The gearbox of a robot vacuum's drive wheel is also its swinging arm. This is the lid. Datum: pivot axis, x to the axle, z = 0 at the joint with the base.
- Base edge: R13 at x 0, R21.3 at x 70.48, tangents between; a tongue stands 1.9 inside it, 1.4 high.
- Screws 3 x 10 at (11.3, -14.4), (94.5, -1), (34.5, 15.1), heads seated at z 7.8, 11, 12; 6.3 mm base posts end 2 lower.
- Base's latch loop, -y flank, x 44: window 5.6 wide at its top edge, z 8.85, where the loop stands 0.4 outside the base edge.
- Gear pins, 3 mm, at x 12.78, 28.04, 46.68, ending at z 9, 14.3, 14.3; gears need thrust faces at z 6.5, 11.8, 11.8.
- Axle bush 13 x 3.9 from z 12.9, up to 70 N sideways.
- Motor pinion ends at z 1.4 on the pivot axis and mustn't creep off.
- Housing: 6 mm pivot hole from z 8.25; ceiling z 17 beyond x 30, 19.5 within 11 of the axle.

The bush must keep its place under 70 N, and a latch has to snap. I mould the lid in polycarbonate, with 1.8 mm walls and a 2 mm roof.

The roof follows the pins. It is 8 mm high at the pivot, slopes up from x = 5 and is 16 mm high from x = 27. That leaves 0.25 mm below the housing at the pivot. A 17 mm cap rises over the axle to house the bush, which six crush ribs grip, so the plastic isn't stressed all round.

Blind 3.12 mm sockets hold the pins' upper ends, and their bosses are the gears' thrust faces. A further boss stops 0.7 mm above the motor pinion and keeps it on its shaft.

The pivot is a 5.84 mm pin, cored so that it doesn't sink. On the flank a tooth 1 mm high, with a long ramp, snaps under the loop with 0.25 mm to spare. The screws then take the load.

Two screw bosses, at (34.5, 15.1) and (11.3, -14.4), stand partly inside the lid. Outside, they narrow upward by 0.7°. Inside, the same taper would undercut the core by 0.17 and 0.1 mm, so there their sides widen by 0.7° instead, from 8.8 mm across at the joint up to the roof.

The model, in build123d:

```python
"""Gearbox cover.

x and y are the brief's, but z is counted from 52 mm lower: the joint with the base lies at z = 52 (BOX_SEAM).
"""

from functools import cache
from math import asin, cos, degrees, radians, sin, tan
from build123d import *

STAGES = [(0.6, 12, 30), (0.7, 12, 31), (0.8, 12, 34), (1.0, 12, 35)]
PINION_SHIFT = 0.3  # modules
CENTRES = [m * ((pinion + wheel) / 2 + PINION_SHIFT) for m, pinion, wheel in STAGES]
PIN_X = [sum(CENTRES[: k + 1]) for k in range(3)]
ARM = sum(CENTRES)  # pivot to axle
PIN_D, PIN_LENGTH = 3, 17
PIN_FOOT = [44, 49.3, 49.3]
PIN_BOSS_D = 5.8
PIN_BOSS_UNDER = [58.5, 63.8, 63.8]  # in the cover
PIN_PLAY = 0.12
PINION_GUARD = 0.7
PIVOT_D = 6
PIVOT_PLAY = 0.16
PIVOT_TOP = 63.6
TAKE_UP = 0.06  # the spring draws the arm toward the axle; the pivot pin and the base's ring, which turns on the housing's journal, both lie this far toward it, so that the arm stands square and the first mesh runs on its centres
DRAFT = 1.5
RIB_DRAFT = 0.7
SHUT_OFF = 3  # draft of faces along whose edge the mould's halves shut on each other
SCREW_HOLE = 3.3
HEAD_HOLE = 6.2
CRUSH_RIBS, CRUSH_RIB_D, SEAT_PLAY = 6, 1.4, 0.3  # in the bush's seat
BOX_WALL, BOX_DRAFT = 1.8, 1
SMALL_END_R, BIG_END_R = 13, 21.3
FLANK_ANGLE = degrees(asin((BIG_END_R - SMALL_END_R) / ARM))
BOX_FOOT, BOX_SEAM, BOX_TOP, BOX_NOSE_TOP, BOX_ROOF, BOX_EDGE_R = 48, 52, 68, 60, 2, 0.6
BOX_INSIDE_R = BOX_WALL / 2  # between wall and roof
BOX_PROFILE = [(-16, 53.8), (-3, BOX_NOSE_TOP), (5, BOX_NOSE_TOP), (27, BOX_TOP), (ARM + 35, BOX_TOP)]  # the top, in x and z
BOX_FACET, BOX_FACET_DEPTH = [(21.5, -17), (27, -11), (48.5, -19.5)], 0.7
BOX_MARKS, BOX_MARK_D, BOX_MARK_DEPTH = [(54, 10), (54, -10)], 4, 0.2
BOX_SCREWS = [((11.3, -14.4), 62.8, 59.8), ((ARM + 24, -1), 67, 63), ((34.5, 15.1), BOX_TOP, 64)]  # place, top of the boss, seat of the head
BOX_BOSS_WEBS = [(90 - FLANK_ANGLE, 1, 45), (180, 4.2, 20)]  # of the first two: way to the wall, reach, flare
BOX_BOSS_D = 8.8
BOX_POST_D = 6.3
BOX_BOSS_FLOOR = 2
CAP_D, CAP_TOP = 17, 70.4
LATCH_AT = 46
TOOTH_WIDTH = 4.4
TOOTH_HEIGHT = 1
TOOTH_TOP = 60.6
TOOTH_LAND = 0.8
PAD_ANGLE, PAD_WIDTH, PAD_REACH = -73, 5, 14.8
BUSH_D = 13
BUSH_LENGTH = 3.9
BUSH_PRESS = 0.06  # only crush ribs grip a bush, which keeps the steady stress in the PC low
UPPER_BUSH = 64.9
BUSH_LEAD = 1
MOTOR_FACE = 37.4
MOTOR_SHAFT_OUT = 16
PINION_TOP = MOTOR_FACE + MOTOR_SHAFT_OUT


def polar(radius, angle, about=(0, 0)):
    return about[0] + radius * cos(radians(angle)), about[1] + radius * sin(radians(angle))


FLANK = Rot(0, 0, -FLANK_ANGLE)  # x runs along the gearbox's lower flank, which lies at y = -SMALL_END_R


def drafted(sketch, start, end, draft=DRAFT, mode=Mode.ADD):
    """Extrudes a plan from one level to another, narrowing on the way."""
    faces = [Pos(0, 0, start) * face for face in sketch.faces()]
    for face in faces:
        extrude(face if face.normal_at().Z * (end - start) > 0 else -face, abs(end - start), taper=draft, mode=mode)


def boss(at, diameter, start, end, draft=RIB_DRAFT, mode=Mode.ADD):
    """A round boss that narrows from its root at start."""
    plane = Plane((*at, start), z_dir=(0, 0, end - start))
    tip = diameter / 2 - abs(end - start) * tan(radians(draft))
    add(Solid.make_cone(diameter / 2, tip, abs(end - start), plane) if draft else Solid.make_cylinder(tip, abs(end - start), plane), mode=mode)


def cored(at, diameter, mouth, floor, draft=0, lead_in=0):
    """A cored hole, with a lead-in at its mouth."""
    boss(at, diameter, mouth, floor, draft, Mode.SUBTRACT)
    if lead_in:
        boss(at, diameter + 2 * lead_in, mouth, mouth + (1.5 if floor > mouth else -1.5) * lead_in, 45, Mode.SUBTRACT)


def pilot(at, diameter, root, tip, lead_in=0.4):
    """A parallel pin or journal with a lead-in at its tip."""
    shoulder = tip - lead_in if tip > root else tip + lead_in
    boss(at, diameter, root, shoulder, 0)
    boss(at, diameter, shoulder, tip, 45)


def ribbed_seat(at, diameter, mouth, floor, lead_in):
    """A drafted seat with parallel crush ribs, whose crests lie on the diameter; they take up the moulding's scatter."""
    cored(at, diameter + SEAT_PLAY, mouth, floor, RIB_DRAFT)
    for k in range(CRUSH_RIBS):
        boss(polar((diameter + CRUSH_RIB_D) / 2, k * 360 / CRUSH_RIBS, at), CRUSH_RIB_D, floor, mouth, 0)
    cored(at, diameter + SEAT_PLAY + 0.4 * lead_in, mouth, mouth + (lead_in if floor > mouth else -lead_in), 25)


def patch(x0, y0, x1, y1, turn=0):
    """A rectangular plan by its corners, turned about the origin."""
    with BuildSketch() as plan:
        with Locations(Rot(0, 0, turn) * Pos((x0 + x1) / 2, (y0 + y1) / 2)):
            Rectangle(abs(x1 - x0), abs(y1 - y0))
    return plan.sketch


def pear_plan(inset):
    with BuildSketch() as plan:
        with BuildLine():
            big = CenterArc((ARM, 0), BIG_END_R - inset, -90 - FLANK_ANGLE, 180 + 2 * FLANK_ANGLE)
            small = CenterArc((0, 0), SMALL_END_R - inset, 90 + FLANK_ANGLE, 180 - 2 * FLANK_ANGLE)
            Line(big @ 1, small @ 0)
            Line(small @ 1, big @ 0)
        make_face()
    return plan.sketch


@cache
def under_box_top(drop):
    """All that lies more than drop under the gearbox's top."""
    with BuildPart() as part:
        with BuildSketch(Plane.XZ):
            Polygon((BOX_PROFILE[0][0], BOX_FOOT), (BOX_PROFILE[-1][0], BOX_FOOT), *[(x, z - drop) for x, z in BOX_PROFILE[::-1]], align=None)
        extrude(amount=2 * BIG_END_R, both=True)
    return part.part


@cache
def box_body(inset, drop):
    with BuildPart() as part:
        drafted(pear_plan(inset), BOX_SEAM, BOX_TOP + 1, BOX_DRAFT)
        add(under_box_top(drop), mode=Mode.INTERSECT)
        if inset:  # the roof's creases are rounded on the inside
            fillet(part.edges().filter_by(Axis.Y), BOX_ROOF)
        edges = [edge for face in part.faces() if face.normal_at().Z > 0.5 for edge in face.edges()]
        fillet([edge for edge in edges if edges.count(edge) == 1], BOX_INSIDE_R if inset else BOX_EDGE_R)
    return part.part


def boss_web(at, angle, reach, flare):
    """A plan that fairs a screw boss into the gearbox's wall."""
    x, y = polar(BOX_BOSS_D / 2 - 0.15, 90 + flare)
    wide = y + (reach - x) * tan(radians(flare))
    with BuildSketch() as plan:
        with Locations(Pos(*at) * Rot(0, 0, angle)):
            Polygon((x, y), (x, -y), (reach, -wide), (reach, wide), align=None)
    return plan.sketch


def on_flank(width, inner, outer):
    """A plan at the latch, from inner to outer beyond the gearbox's flank."""
    return patch(LATCH_AT - width / 2, -SMALL_END_R - inner, LATCH_AT + width / 2, -SMALL_END_R - outer, -FLANK_ANGLE)


@cache
def tooth_room(top):
    """The wedge that the latch's tooth stands in, from the seam up to a level."""
    foot = TOOTH_WIDTH + 2 * (TOOTH_TOP - BOX_SEAM) * tan(radians(SHUT_OFF))
    with BuildPart() as room:
        drafted(on_flank(foot, -BOX_WALL, TOOTH_HEIGHT + 2), BOX_SEAM, top, SHUT_OFF)  # the tooth's sides lean
    return room.part


@cache
def make_gearbox_cover():
    axle = (ARM, 0)
    with BuildPart() as tooth:  # of the latch, with a long lead-in
        with BuildSketch(Plane(FLANK * Plane.YZ.offset(LATCH_AT).location)):
            y = -SMALL_END_R
            Polygon((y + 1, BOX_SEAM), (y + 1, TOOTH_TOP), (y - TOOTH_HEIGHT, TOOTH_TOP), (y - TOOTH_HEIGHT, TOOTH_TOP - TOOTH_LAND), (y, BOX_SEAM), align=None)
        extrude(amount=TOOTH_WIDTH, both=True)
        add(tooth_room(TOOTH_TOP), mode=Mode.INTERSECT)
    with BuildPart() as facet:
        with BuildSketch(mode=Mode.PRIVATE) as plan:
            Polygon(*BOX_FACET[::-1], align=None)
            fillet(plan.vertices().sort_by(Axis.Y)[-1], 2)
        drafted(plan.sketch, BOX_TOP + 1, BOX_NOSE_TOP, 0)
        add(under_box_top(BOX_FACET_DEPTH), mode=Mode.SUBTRACT)
    with BuildPart() as pin_bosses:
        for x, under in zip(PIN_X, PIN_BOSS_UNDER):
            boss((x, 0), PIN_BOSS_D, BOX_TOP, under)
        boss((0, 0), PIN_BOSS_D, BOX_TOP, PINION_TOP + PINION_GUARD, BOX_DRAFT)  # keeps the pinion on its shaft
        add(under_box_top(BOX_ROOF / 2), mode=Mode.INTERSECT)
    with BuildPart() as inside:  # the room in the lid, with half the wall and roof round it
        drafted(pear_plan(BOX_WALL / 2), BOX_SEAM, BOX_TOP, BOX_DRAFT)
        add(under_box_top(BOX_ROOF / 2), mode=Mode.INTERSECT)
    with BuildPart() as inner_bosses:  # inner sides of the two screw bosses that reach into the room; they widen toward the roof, so that the core draws
        for at, top, _ in BOX_SCREWS[::2]:
            boss(at, BOX_BOSS_D, BOX_SEAM, top, -RIB_DRAFT)
        add(inside.part, mode=Mode.INTERSECT)
    with BuildPart() as cover:
        add(box_body(0, 0))
        add(facet.part, mode=Mode.SUBTRACT)
        boss(axle, CAP_D, BOX_TOP, CAP_TOP, 3)
        fillet(cover.edges().filter_by(GeomType.CIRCLE).filter_by(lambda edge: abs(edge.radius - CAP_D / 2) < 0.2 and edge.is_closed), BOX_EDGE_R)
        pilot((TAKE_UP, 0), PIVOT_D - PIVOT_PLAY, BOX_NOSE_TOP - 1, PIVOT_TOP)
        drafted(patch(SMALL_END_R - 1.5, -PAD_WIDTH / 2, PAD_REACH, PAD_WIDTH / 2, PAD_ANGLE), BOX_SEAM, BOX_NOSE_TOP - 0.2, BOX_DRAFT)
        add(tooth.part)
        add(box_body(BOX_WALL, BOX_ROOF), mode=Mode.SUBTRACT)
        add(pin_bosses.part)
        add(inner_bosses.part)
        for x, foot, under in zip(PIN_X, PIN_FOOT, PIN_BOSS_UNDER):
            cored((x, 0), PIN_D + PIN_PLAY, under, foot + PIN_LENGTH + 0.1, lead_in=0.3)
        boss(axle, CAP_D, BOX_TOP - BOX_ROOF, UPPER_BUSH)
        ribbed_seat(axle, BUSH_D - BUSH_PRESS, UPPER_BUSH, UPPER_BUSH + BUSH_LENGTH, BUSH_LEAD)
        cored((0, 0), 2.8, PINION_TOP + PINION_GUARD, PIVOT_TOP - 1.5, BOX_DRAFT)
        for (at, top, _), web in zip(BOX_SCREWS, BOX_BOSS_WEBS):
            drafted(boss_web(at, *web), BOX_SEAM, top, RIB_DRAFT)
        for at, top, seat in BOX_SCREWS:
            boss(at, BOX_BOSS_D, BOX_SEAM, top)
            cored(at, HEAD_HOLE, BOX_TOP, seat, 0.6)
            cored(at, BOX_POST_D + 0.2, BOX_SEAM, seat - BOX_BOSS_FLOOR, RIB_DRAFT, 0.3)
            cored(at, SCREW_HOLE, seat - BOX_BOSS_FLOOR, seat)
        for at in BOX_MARKS:
            cored(at, BOX_MARK_D, BOX_TOP, BOX_TOP - BOX_MARK_DEPTH, 30)
    return cover.part


result = make_gearbox_cover()
```
